This is the fixed housing of a small electric slide table, 3,000 a year. Measure from its front face, the table's centre plane and the base. Seen from the rear, the screw's axis is 12.5 mm left and 24 mm up: a 13 mm rod leaves the front, a 16.85 mm nut collar slides between 23 and 83 mm, a 16 mm rod head stops with its soft ring at 5 mm, and a 19 mm stop ring and bearings fill 83 to 98.1 mm, held by an M20 x 1 ring behind. A 28 mm square motor, 77 mm long, lies 25.1 mm right and 18.5 mm up, its flange at 104 mm, with two stacked 5 mm cables on its right. On top, at 37 mm, sits a guide with M4 screws at 28 and 41 mm and 3 mm dowels at 10 and 48 mm. The motor hangs on a 2 mm plate, 37.4 x 32.4 mm, which slides sideways to tension the belt and is held by M3 screws 6.5 mm right, at 5.5 and 31.5 mm up. The front cover takes three M2 screws: 21.5 mm left and 6.5 mm up, and 44 mm right at 6.5 and 28.5 mm up. The rear cover takes two M2.5 screws, 21 mm left and 7.5 mm up, and 43.5 mm right and 28 mm up, each through a 4.7 mm spigot that enters the body by 1.2 mm. The base takes M6 at 18 and 63 mm, or M5 from above, and 4 mm dowels at 28 and 73 mm. It carries 250 N rearward, 860 N forward when the stroke ends, and 26 N m in pitch.

Motor, cables and rod all lie along the travel, so one extruded section in 6063-T6 forms their three passages, and 3,000 a year justifies its die. The motor bay is 29.9 x 29 mm, which leaves about 4 mm of floor and roof. The duct beside it is 11.4 mm high for the stacked cables, with a 2 mm outer wall.

The rod way is extruded at 14 mm. From the rear it is opened to 17 mm for the collar, 19 mm for the bearings and M20 x 1 for the ring. Working from one end keeps these in line and leaves a 5 mm floor at the front, where the rod's head stops. The motor's plate gets a recess 2 mm deep in the rear face.

The base stands on three lands with 0.3 mm reliefs between them, and both M6 holes are in the middle land. They are drilled through at 5.1 mm, so M5 bolts can also come from above. The body is anodised.

The model, in CadQuery:

```python
"""Body.

The solid's x runs from its front face to the rear, y = 0 is the table's centre plane, z = 0 the base.
BODY_X, BODY_END, BLOCK_X, BEARING_X, ORIGIN_X, COLLAR_X, BUMPER_X and STEP_X count from the slide table's front end, 13 mm ahead of that face.
"""

import math
import cadquery as cq

WIDTH = 72.5
STROKE, OVERTRAVEL = 50, 1
EDGE = 0.3  # broken edges and lead-ins
TAP_DRILL = {2: 1.6, 2.5: 2.05, 3: 2.5, 4: 3.3, 5: 4.2, 6: 5.1}
BODY_X, BODY_L, BODY_H = 13, 106, 37
BODY_END = BODY_X + BODY_L
NEAR = -25  # the label side
FAR = NEAR + WIDTH  # the motor side
LEDGE, LEDGE_LOW, LEDGE_HIGH = 3, 3.5, 32  # the four long edges are notched: a ledge, then a slope
SLOPE, CROWN_R, LEDGE_R = 30, 2.5, 0.8
PANEL_Z, PANEL_DEPTH = (7, 28), 0.5  # recess along the label side
RELIEF, RELIEFS_Y = 0.3, ((-14, -6), (6, 34))  # the base stands on three lands
MOUNT_X, MOUNT_PITCH, MOUNT_DEPTH = 18, 45, 12  # base face: 2 x M6, drilled through for bolts from above
MOUNTS = [(MOUNT_X + k * MOUNT_PITCH, 0) for k in range(2)]
BASE_DOWEL_X, BASE_DOWEL_D, BASE_DOWEL_DEPTH, BASE_SLOT_L = 28, 4, 4, 5  # base face: 4 H9 hole and slot
BAY_Y, BAY_H, BAY_R = (9.9, 39.8), 29, 2  # the motor's bay
DUCT_Y, DUCT_H = 45.5, 11.4  # cable duct beside the bay
VOID_Y, VOID_Z = (-17, -6), (4, 12)  # evens the extrusion's walls
SEAT_Y, SEAT_H, SEAT_R = (1, 40), 32.8, 2.5  # the motor plate slides in this recess
ROD_AXIS = (-12.5, 24)
BLOCK_X = 20
BLOCK_SCREWS = (21, 34)
BLOCK_SCREW_DEPTH = 9
BLOCK_DOWELS, DOWEL_D, DOWEL_L = (3, 41), 3, 10
DOWEL_TIGHT = DOWEL_D - 0.02
DOWEL_DRILL, DOWEL_HOLE_DEPTH = 2.8, 6
BEARING_X = 99
BEARING_D = 19
ORIGIN_T = 3
ORIGIN_X = BEARING_X - ORIGIN_T
STOPPER_THREAD = 20
STOPPER_DEPTH = 7
BORE_D, BORE_DRILL, BORE_SHORT, ROD_WAY_D = 17, 16.5, 0.5, 14  # the nut's bore is reamed to just short of its floor
COLLAR_L = 8
COLLAR_X = ORIGIN_X - OVERTRAVEL - COLLAR_L
ROD_HEAD_L = 14
BUMPER_L = 4
BUMPER_X = COLLAR_X - ROD_HEAD_L - BUMPER_L
STEP_X = BUMPER_X - STROKE - OVERTRAVEL  # the bumper meets the bore's floor 1 mm past full stroke
MOTOR_Z = 18.5
MOTOR_PLATE_T = 2
TENSION_SCREWS = [(6.5, MOTOR_Z - 13), (6.5, MOTOR_Z + 13)]
TENSION_DEPTH = 7.5
FRONT_SCREWS = [(NEAR + 3.5, 6.5), (FAR - 3.5, 6.5), (FAR - 3.5, 28.5)]
FRONT_SCREW_DEPTH = 6
REAR_SCREWS, REAR_SCREW_DEPTH = [(NEAR + 4, 7.5), (FAR - 4, 28)], 7
BOSS_BORE = 5
BOSS_SPIGOT = (4.7, 1.2)
CABLE_Z = 15.5


def tan(degrees):
    return math.tan(math.radians(degrees))


def outline(corners):
    """A sketch through corners (u, v), or (u, v, radius) where they are rounded."""
    points = [c[:2] for c in corners]
    sketch = cq.Sketch().polygon(points + points[:1])
    for u, v, radius in (c for c in corners if len(c) == 3):
        sketch = sketch.vertices(cq.selectors.NearestToPointSelector((u, v, 0))).fillet(radius).reset()
    return sketch


def box_corners(us, vs, radius=None):
    return [(u, v, radius) if radius else (u, v) for u, v in ((us[0], vs[0]), (us[1], vs[0]), (us[1], vs[1]), (us[0], vs[1]))]


def about(middle, size):
    return middle - size / 2, middle + size / 2


def tapped(size, depth):
    """A blind tapped hole down from the origin, drilled three pitches deeper, ending in the drill's point."""
    drill = TAP_DRILL[size]
    full = depth + 3 * (size - drill)
    profile = [(0, 0), (0, -full - drill / 2 / tan(59)), (drill / 2, -full), (drill / 2, -depth), (size / 2, -depth), (size / 2, 0)]
    return cq.Workplane("XZ").polyline(profile).close().revolve(360, (0, 0, 0), (0, 1, 0)).val()


def from_front(places):
    return [(-y, z) for y, z in places]


def housing_corners(floor):
    """The outline that body and covers share, anticlockwise in (y, z) from the motor side's foot."""
    foot, crown = LEDGE + (LEDGE_LOW - floor) * tan(SLOPE), LEDGE + (BODY_H - LEDGE_HIGH) * tan(SLOPE)
    side = [(foot, floor, LEDGE_R), (LEDGE, LEDGE_LOW), (0, LEDGE_LOW, LEDGE_R), (0, LEDGE_HIGH, LEDGE_R), (LEDGE, LEDGE_HIGH), (crown, BODY_H, CROWN_R)]
    return [(FAR - c[0], *c[1:]) for c in side] + [(NEAR + c[0], *c[1:]) for c in side[::-1]]


def body_corners():
    corners = housing_corners(0)
    panel = [(NEAR, PANEL_Z[1]), (NEAR + PANEL_DEPTH, PANEL_Z[1] - PANEL_DEPTH), (NEAR + PANEL_DEPTH, PANEL_Z[0] + PANEL_DEPTH), (NEAR, PANEL_Z[0])]
    reliefs = [c for a, b in RELIEFS_Y for c in ((a, 0), (a + RELIEF, RELIEF), (b - RELIEF, RELIEF), (b, 0))]
    return corners[:9] + panel + corners[9:] + reliefs


def bay_corners():
    (low, high), (duct_low, duct_high) = about(MOTOR_Z, BAY_H), about(CABLE_Z, DUCT_H)
    return [(BAY_Y[0], low, BAY_R), (BAY_Y[1], low, BAY_R), (BAY_Y[1], duct_low, 1), (DUCT_Y, duct_low, BAY_R), (DUCT_Y, duct_high, BAY_R),
            (BAY_Y[1], duct_high, 1), (BAY_Y[1], high, BAY_R), (BAY_Y[0], high, BAY_R)]


rear = cq.Workplane("YZ", origin=(BODY_L, 0, 0))
seat = cq.Workplane("YZ", origin=(BODY_L - MOTOR_PLATE_T, 0, 0))
front = cq.Workplane(cq.Plane((0, 0, 0), (0, -1, 0), (-1, 0, 0)))  # looks to the front; its places are (-y, z)
top = cq.Workplane("XY", origin=(0, 0, BODY_H))
base = cq.Workplane(cq.Plane((0, 0, 0), (1, 0, 0), (0, 0, -1)))

body = cq.Workplane("YZ").placeSketch(outline(body_corners())).extrude(BODY_L)
body = body.cut(cq.Workplane("YZ").placeSketch(outline(bay_corners())).extrude(BODY_L))
body = body.cut(cq.Workplane("YZ").placeSketch(outline(box_corners(VOID_Y, VOID_Z, BAY_R))).extrude(BODY_L))

# nut's bore, bearing seat, stopper's thread
body = (
    body.copyWorkplane(rear)
    .pushPoints([ROD_AXIS]).hole(ROD_WAY_D)
    .pushPoints([ROD_AXIS]).hole(BORE_DRILL, BODY_END - STEP_X)
    .pushPoints([ROD_AXIS]).hole(BORE_D, BODY_END - STEP_X - BORE_SHORT)
    .pushPoints([ROD_AXIS]).hole(BEARING_D, BODY_END - ORIGIN_X)
    .pushPoints([ROD_AXIS]).cskHole(STOPPER_THREAD, STOPPER_THREAD + 2 * EDGE, 90, STOPPER_DEPTH)
)

body = body.cut(
    cq.Workplane("YZ", origin=(BODY_L - MOTOR_PLATE_T, 0, 0))
    .placeSketch(outline(box_corners(SEAT_Y, about(MOTOR_Z, SEAT_H), SEAT_R)))
    .extrude(MOTOR_PLATE_T)
)
body = (
    body.copyWorkplane(seat)
    .pushPoints(TENSION_SCREWS)
    .cutEach(lambda loc: tapped(3, TENSION_DEPTH).moved(loc), True)
)
body = (
    body.copyWorkplane(rear)
    .pushPoints(REAR_SCREWS)
    .cutEach(lambda loc: tapped(2.5, REAR_SCREW_DEPTH).moved(loc), True)
    .pushPoints(REAR_SCREWS)
    .hole(BOSS_BORE, BOSS_SPIGOT[1] + EDGE)
)
body = (
    body.copyWorkplane(front)
    .pushPoints(from_front(FRONT_SCREWS))
    .cutEach(lambda loc: tapped(2, FRONT_SCREW_DEPTH).moved(loc), True)
)

block_dowels = [(BLOCK_X - BODY_X + x, 0) for x in BLOCK_DOWELS]
body = (
    body.copyWorkplane(top)
    .pushPoints([(BLOCK_X - BODY_X + x, 0) for x in BLOCK_SCREWS])
    .cutEach(lambda loc: tapped(4, BLOCK_SCREW_DEPTH).moved(loc), True)
    .pushPoints(block_dowels)
    .cskHole(DOWEL_TIGHT, DOWEL_D + 2 * EDGE, 90, DOWEL_L / 2)
    .pushPoints(block_dowels)
    .hole(DOWEL_DRILL, DOWEL_HOLE_DEPTH)
)

body = (
    body.copyWorkplane(base)
    .pushPoints(MOUNTS)
    .hole(TAP_DRILL[6])
    .pushPoints(MOUNTS)
    .cskHole(6, 6 + 2 * EDGE, 90, MOUNT_DEPTH)
)
body = body.cut(
    cq.Workplane("XY")
    .pushPoints([(BASE_DOWEL_X, 0)])
    .circle(BASE_DOWEL_D / 2)
    .extrude(BASE_DOWEL_DEPTH)
)
body = body.cut(
    cq.Workplane("XY")
    .pushPoints([(BASE_DOWEL_X + MOUNT_PITCH, 0)])
    .slot2D(BASE_SLOT_L, BASE_DOWEL_D)
    .extrude(BASE_DOWEL_DEPTH)
)

result = body
```
